Design the bar that carries the cutting insert of a boring head, for bores from 22 mm up and 65 mm deep in steel. Its foot is the datum. It stands in a 20 mm H7 socket, 35 mm deep, where an M12 flat-ended screw presses on it from the side, 20 mm above the foot; this must also turn the insert's cutting face into the plane of the head's travel, which is square to the screw. The insert is a TPGH 110304 (6.35 mm inscribed circle, 3.18 mm thick, 11 degree relief), held by an M3 screw. Its tip must lie 10 mm from the bar's axis and cut ahead of the bar's end. The cut pushes on the tip with 250 N, square to the cutting face. Flood coolant carries the chips away. 2,000 a year.

Stiffness decides this bar, so the neck is as thick as the chips allow: 17.5 mm, which leaves 1.25 mm beside the tip. It is 42CrMo4, turned, milled, hardened, ground and nickel plated against coolant.

- **Length:** 111.5 mm, so the tip stands 77 mm out of the socket. At the neck's root 250 N × 77 mm gives 37 MPa, and the tip bends 0.04 mm, along the cut.
- **Shank:** 19.98 mm. A flat from 5 to 29 mm above the foot, 8.5 mm from the axis, takes the screw and sets the angle.
- **Insert:** a gash down to the centre line puts the cutting face on the axis plane and gives chip room. The tip leads the bar's end by 0.7 mm.
- **Pocket:** two walls stand in by 0.04 mm, so the screw draws the insert against them. A 3.5 mm hole clears the idle corner.
- **Heel:** the end opposite the tip is cut back over 12 mm.

The model, in FreeCAD:

```python
"""Boring bar."""

import FreeCAD as App
import Part
from FreeCAD import Vector
from math import atan2, cos, radians, sin, tan

EDGE = 1
BREAK = 0.5
SLIP = 0.02
SOCKET_D = 20
BAR_L, BAR_SHANK_L, BAR_NECK_D = 111.5, 33, 17.5
BAR_FLAT_Y, BAR_FLAT_Z0, BAR_FLAT_Z1 = -8.5, 5, 29
GASH_Z, GASH_SKEW, GASH_RAMP = BAR_L - 9.5, 15, 30  # chip room in front of the rake face
HEEL_X, HEEL_L, HEEL_R = 6, 14, 3
TIP_X, TIP_Z = -10, BAR_L + 0.7  # from the bar's axis, and ahead of its end
INSERT_IC, INSERT_T, INSERT_NOSE, INSERT_RELIEF, INSERT_LEAD = 6.35, 3.18, 0.4, 11, 3
INSERT_M = 3
NOSE_REACH = INSERT_IC - 2 * INSERT_NOSE
INSERT_X = TIP_X + INSERT_NOSE + NOSE_REACH * cos(radians(30 + INSERT_LEAD))
INSERT_Z = TIP_Z - INSERT_NOSE - NOSE_REACH * sin(radians(30 + INSERT_LEAD))
RAKE_FACE = App.Placement(
    Vector(INSERT_X, 0, INSERT_Z),
    App.Rotation(Vector(1, 0, 0), 90) * App.Rotation(Vector(0, 0, 1), -90 - INSERT_LEAD),
)  # x points to the idle corner
CORNER_RELIEF_D, CORNER_RELIEF_AT = 3.5, 5
POCKET_DRAW = 0.04  # the walls stand in, so that the screw draws the insert against them


def profile(*corners):
    """A face of straight lines."""
    points = [Vector(*corner) for corner in corners]
    return Part.Face(Part.makePolygon(points + points[:1]))


def insert_form(circle):
    """The insert's triangle with its relief, rake face on z = 0."""
    outlines = []
    for depth in (0, INSERT_T):
        corner = 2 * (circle / 2 - depth * tan(radians(INSERT_RELIEF)))
        points = [Vector(corner * cos(radians(a)), corner * sin(radians(a)), -depth) for a in (0, 120, 240)]
        outlines.append(Part.makePolygon(points + points[:1]))
    return Part.makeLoft(outlines, True, True)


shank, neck = (SOCKET_D - SLIP) / 2, BAR_NECK_D / 2
bar = profile((0, 0, 0), (shank - EDGE, 0, 0), (shank, 0, EDGE), (shank, 0, BAR_SHANK_L),
              (neck, 0, BAR_SHANK_L + shank - neck), (neck, 0, BAR_L), (0, 0, BAR_L))
bar = bar.revolve(Vector(0, 0, 0), Vector(0, 0, 1), 360)
bar = bar.cut(Part.makeBox(SOCKET_D, SOCKET_D, BAR_FLAT_Z1 - BAR_FLAT_Z0,
                           Vector(-SOCKET_D / 2, BAR_FLAT_Y - SOCKET_D, BAR_FLAT_Z0)))

# Rounded heel, opposite the tip
turn = atan2(HEEL_L, neck + BREAK - HEEL_X)
centre = Vector(HEEL_X - HEEL_R * tan(turn / 2), -SOCKET_D, BAR_L - HEEL_R)
arc_start, arc_mid, arc_end = [centre + Vector(HEEL_R * sin(a), 0, HEEL_R * cos(a)) for a in (0, turn / 2, turn)]
heel_arc = Part.Arc(arc_start, arc_mid, arc_end).toShape()
heel_lines = Part.makePolygon([
    arc_end,
    Vector(neck + BREAK, -SOCKET_D, BAR_L - HEEL_L),
    Vector(SOCKET_D, -SOCKET_D, BAR_L + 1),
    Vector(0, -SOCKET_D, BAR_L + 1),
    Vector(0, -SOCKET_D, BAR_L),
    arc_start,
])
heel = Part.Face(Part.Wire([heel_arc] + heel_lines.Edges))
bar = bar.cut(heel.extrude(Vector(0, 2 * SOCKET_D, 0)))

# Gash down to the centre line
gash = profile((-SOCKET_D, 0, SOCKET_D), (-SOCKET_D, 0, 0),
               (-SOCKET_D, -shank, -shank * tan(radians(GASH_RAMP))), (-SOCKET_D, -shank, SOCKET_D))
gash = gash.extrude(Vector(2 * SOCKET_D, 0, 0))
gash_place = App.Placement(Vector(0, 0, GASH_Z), App.Rotation(Vector(0, 1, 0), -GASH_SKEW))
bar = bar.cut(gash.transformed(gash_place.toMatrix()))

# Seat and two walls for an ISO 1832 TP..1103 insert
pocket = insert_form(INSERT_IC + EDGE - 2 * POCKET_DRAW).translated(Vector(-EDGE, 0, 0))
screw_hole = Part.makeCylinder(INSERT_M / 2, 2 * SOCKET_D, Vector(0, 0, -SOCKET_D))
corner_relief = Part.makeCylinder(CORNER_RELIEF_D / 2, INSERT_T, Vector(CORNER_RELIEF_AT, 0, -INSERT_T))
for tool in (pocket, screw_hole, corner_relief):
    bar = bar.cut(tool.transformed(RAKE_FACE.toMatrix()))

result = bar.removeSplitter()
Part.show(result)
```
